In a bench syringe pump, each stepper motor hangs under a cast deck and drives a screw above it by a toothed belt. This part carries the motor and lets the belt be tensioned.

Heights are from the motor's axis in its running position, depths from its front face.
- Deck: two boss faces 30.6 mm up, with M4 threads 53 mm apart and 17.2 mm behind the front face.
- Motor: 42.3 mm square, 40 mm long. A plate 72 mm wide on its front face has two M4 threads 59 mm apart, 6 mm up.
- The motor and plate come in from below once this part is fitted. They must rise 5 mm to take the belt and drop 1.5 mm to tighten it.
- The tensioning screws are reached from behind.
- Belt pull: 100 N upwards, 20 mm in front of the face. Full torque makes 57 N of it (360 N mm / 6.37 mm); the rest is pretension.
- Inside the case, 4 to 40 °C.
- 1,000 a year.

The motor has to enter from below and then slide up and down, so the mount is a flange with two hanging legs, open at the bottom. The legs stand 45 mm apart and clear the motor by 1.35 mm a side.

It is laser-cut from 3 mm DC01, bent once and zinc plated. With the motor fully raised, 4.5 mm remains under the bosses, so 3 mm sheet leaves 1.5 mm free. The opening between the legs runs 6 mm into the flange, to the end of the bend, so only the legs are bent.

Each leg has a slot 4.5 mm wide and 11 mm long, which gives an M4 screw the 6.5 mm of travel. At a friction of 0.15, each screw must clamp with 100 / (2 x 0.15) = 333 N, which is easy for M4.

The belt pulls 21.5 mm in front of the legs' middle. Beside the slots 18 mm of width remains, so the stress is 100 x 21.5 / (18 x 3² / 6) = 80 MPa, below the steel's yield of at least 140 MPa.

CAD program (OpenSCAD, mm):

```openscad
// Motor mount. A flange with a leg on each side of the motor.

$fn = 96;

END_Y = 118;
SCREW_Z = 13;
COVER_L = 42;
BLOCK_L = 16;
BLOCK_FACE = END_Y - COVER_L;
BLOCK_BACK = BLOCK_FACE + BLOCK_L;
NIP = 0.2;
BEARING_BACK = BLOCK_BACK + NIP;
COLLAR_L = 3.5;
PULLEY_Y = BEARING_BACK + COLLAR_L;
MOTOR_Y = PULLEY_Y - 8.5;
BELT_SPAN = 55.64;
MOTOR_Z = SCREW_Z - BELT_SPAN;
MOUNT_T = 3;
MOUNT_W = 72;
MOUNT_FLANGE = 25;
LEG_W = 13.5;
LEG_BOTTOM = -3;
// the motor rises to take the belt, and is drawn down to tighten it
SLIDE_X = 29.5;
SLIDE_Z = 6;
SLACKEN = 5;
TENSION = 1.5;
BOSS_X = 26.5;
BOSS_Y = 70;
BOSS_H = 12;
MOUNT_TOP = -BOSS_H - MOTOR_Z;
eps = 0.01;

function arc(centre, r, angles) = [for (a = angles) centre + r * [cos(a), sin(a)]];

// Section of sheet with a leg down from a flange, bent at the inner radius.
module bent(flange, bottom, top, thick, radius) {
    centre = [-thick - radius, top - thick - radius];
    polygon(concat(
        [[0, bottom]],
        arc(centre, radius + thick, [0 : 3.75 : 90]),
        [[-flange, top], [-flange, top - thick]],
        arc(centre, radius, [90 : -3.75 : 0]),
        [[-thick, bottom]]
    ));
}

// Slots in the mount's legs; their screws face the open case.
module mount_slots() {
    for (x = [-SLIDE_X, SLIDE_X])
        hull()
            for (z = [-TENSION, SLACKEN])
                translate([x, SLIDE_Z + z]) circle(d = 4.5);
}

module mount() {
    difference() {
        rotate([90, 0, 90])
            linear_extrude(MOUNT_W, center = true)
                bent(MOUNT_FLANGE, LEG_BOTTOM, MOUNT_TOP, MOUNT_T, MOUNT_T);

        // gap between the legs
        translate([-MOUNT_W / 2 + LEG_W, -2 * MOUNT_T, LEG_BOTTOM - eps])
            cube([MOUNT_W - 2 * LEG_W, 4 * MOUNT_T, MOUNT_TOP - LEG_BOTTOM + 2 * eps]);

        rotate([90, 0, 0])
            linear_extrude(2 * MOUNT_T + 2 * eps, center = true)
                mount_slots();

        // screw holes in the flange
        for (x = [-BOSS_X, BOSS_X])
            translate([x, BOSS_Y - MOTOR_Y, MOUNT_TOP - MOUNT_T - eps])
                cylinder(r = 2.25, h = MOUNT_T + 2 * eps);
    }
}

mount();
```
